Battery and payload of a quadcopter are strapped onto this plate, which closes the electronics bay. At full thrust they press on it with 87 N, in the worst case all between the middle posts. It rests on eight 5 mm posts with M3 threads at (±17.5, −83), (±12, −42.3), (±12, 42.3) and (±12.5, 103.7), from the aircraft's centre with y aft; the screw heads are 5.7 mm across. From below, two 2 mm camera cheeks at x = ±10.55 enter with tabs 6 mm long at y = −84 and 4.5 mm at y = −59.3. Two 4.2 mm battery leads rise side by side at y = 105. Propeller discs of 177.8 mm turn just below the plate's level, centred at (±113, ±95.5), and must not touch it. Mass matters; 5,000 are made a year.

Bending between the middle posts, 84.6 mm apart, decides the section. With 87 N spread over that span, the moment at the triangular windows is 499 N·mm. There 12.7 mm of the 32 mm width is left, so a 2 mm plate sees 59 MPa. 7075-T6 yields near 500 MPa, which leaves room for a pack that sits unevenly.

I rout it from sheet, with a diamond, two pairs of triangles and a pair of long slots to save mass. The nose widens into ears for the front screws. Their heads reach 20.4 mm from the centreline and the ears 21.8 mm, which keeps about 3 mm to the propeller discs. The tabs enter slots with 0.2 mm of play, corner reliefs for the round cutter, and a lead-in on the underside, where they arrive. A notch in the tail lets the battery leads up without threading them through a hole.

The part in build123d (millimetres):

```python
"""Top plate."""

import math
from build123d import *

TOP_T = 2
M3_CLEAR = 3.2
STANDOFFS = [(17.5, -83), (12, -42.3), (12, 42.3), (12.5, 103.7)]
TOP_HALF = [(0, -84.8, 10), (7.5, -87.7, 10), (10.5, -94, 2), (17, -93, 9), (21.8, -85, 8), (21.7, -79.5, 3), (18.2, -72.5, 3), (18.2, -48.5, 4), (19.7, -45.5, 4), (19.7, -39, 5),
            (16, -32.5, 4), (16, 35.5, 4), (19.7, 41, 4), (19.7, 48.5, 4), (17, 53, 4), (11.5, 87, 4), (16.7, 93.5, 3), (16.7, 106.5, 4), (9.5, 111, 2), (6, 103, 6), (0, 98.5, 6)]
DIAMOND_Y, DIAMOND_W, DIAMOND_L = -50.7, 21, 18.5
TOP_TRIANGLES = [[(2, -29.7, 1.1), (13, -29.7, 1.1), (2, -17.5, 1.1)], [(2, 31.5, 1.1), (2, 19.3, 1.1), (13, 31.5, 1.1)]]
TOP_SLOT = [(5, 52, 1.1), (9, 49.5, 1.1), (8.5, 59, 3), (10.8, 64.5, 3), (8.8, 76, 1.1), (5, 76, 1.1), (6.3, 65, 2), (4.3, 60, 2)]
CHEEK_T, CAMERA_BAY = 2, 19.1  # 19 mm camera format
CHEEK_TABS = [(-84, 6), (-59.3, 4.5)]  # middle, length
TAB_PLAY = 0.2
DOGBONE_D = 1.2
LEAD_IN = 0.3


def outline(corners):
    """A face of straights and arcs through corners (x, y, radius)."""
    if sum(a[0] * b[1] - b[0] * a[1] for a, b in zip(corners, [*corners[1:], corners[0]])) < 0:
        corners = corners[::-1]
    points, bends = [Vector(x, y) for x, y, _ in corners], []
    for k, (point, (_, _, radius)) in enumerate(zip(points, corners)):
        before, after = (points[k - 1] - point).normalized(), (points[(k + 1) % len(points)] - point).normalized()
        reach = radius / math.tan(math.radians(before.get_angle(after)) / 2)
        bends.append((point + before * reach, point + after * reach, -before))
    edges = [Edge.make_line(a[1], b[0]) for a, b in zip(bends, [*bends[1:], bends[0]]) if (a[1] - b[0]).length > 1e-6]
    edges += [Edge.make_tangent_arc(start, way, end) for start, end, way in bends if (start - end).length > 1e-6]
    face = Face(Wire(edges))
    return Sketch([face if face.normal_at().Z > 0 else -face])


def flipped(corners):
    return [(-x, y, r) for x, y, r in corners[::-1]]


def both_sides(half):
    return half + flipped([c for c in half if c[0]])


def left_right(points):
    return [(side * x, y) for x, y in points for side in (1, -1)]


TAB_SLOTS = [(side * (CAMERA_BAY + CHEEK_T) / 2, y, CHEEK_T + TAB_PLAY, length + TAB_PLAY) for y, length in CHEEK_TABS for side in (1, -1)]


def tab_slots():
    with BuildSketch() as sketch:
        for x, y, width, length in TAB_SLOTS:
            with Locations((x, y)):
                Rectangle(width, length)
                with GridLocations(width, length, 2, 2):
                    Circle(DOGBONE_D / 2)
    return sketch.sketch


def slot_mouths(face):
    """A lead-in for each tab, cut into the face from which it enters."""
    with BuildPart() as mouths:
        with BuildSketch(face):
            for x, y, width, length in TAB_SLOTS:
                with Locations((x, y)):
                    Rectangle(width + 2 * LEAD_IN, length + 2 * LEAD_IN)
        extrude(amount=-LEAD_IN, taper=45)
    return mouths.part


diamond = both_sides([(0, DIAMOND_Y - DIAMOND_L / 2, 1.2), (DIAMOND_W / 2, DIAMOND_Y, 1.2), (0, DIAMOND_Y + DIAMOND_L / 2, 1.2)])
with BuildPart() as plate:
    extrude(outline(both_sides(TOP_HALF)), TOP_T)
    extrude(outline(diamond), TOP_T, mode=Mode.SUBTRACT)
    for window in (*TOP_TRIANGLES, TOP_SLOT):
        extrude(outline(window), TOP_T, mode=Mode.SUBTRACT)
        extrude(outline(flipped(window)), TOP_T, mode=Mode.SUBTRACT)
    extrude(tab_slots(), TOP_T, mode=Mode.SUBTRACT)
    add(slot_mouths(Plane((0, 0, 0), x_dir=(-1, 0, 0), z_dir=(0, 0, -1))), mode=Mode.SUBTRACT)
    with Locations(*left_right(STANDOFFS)):
        Hole(M3_CLEAR / 2)

result = plate.part
```
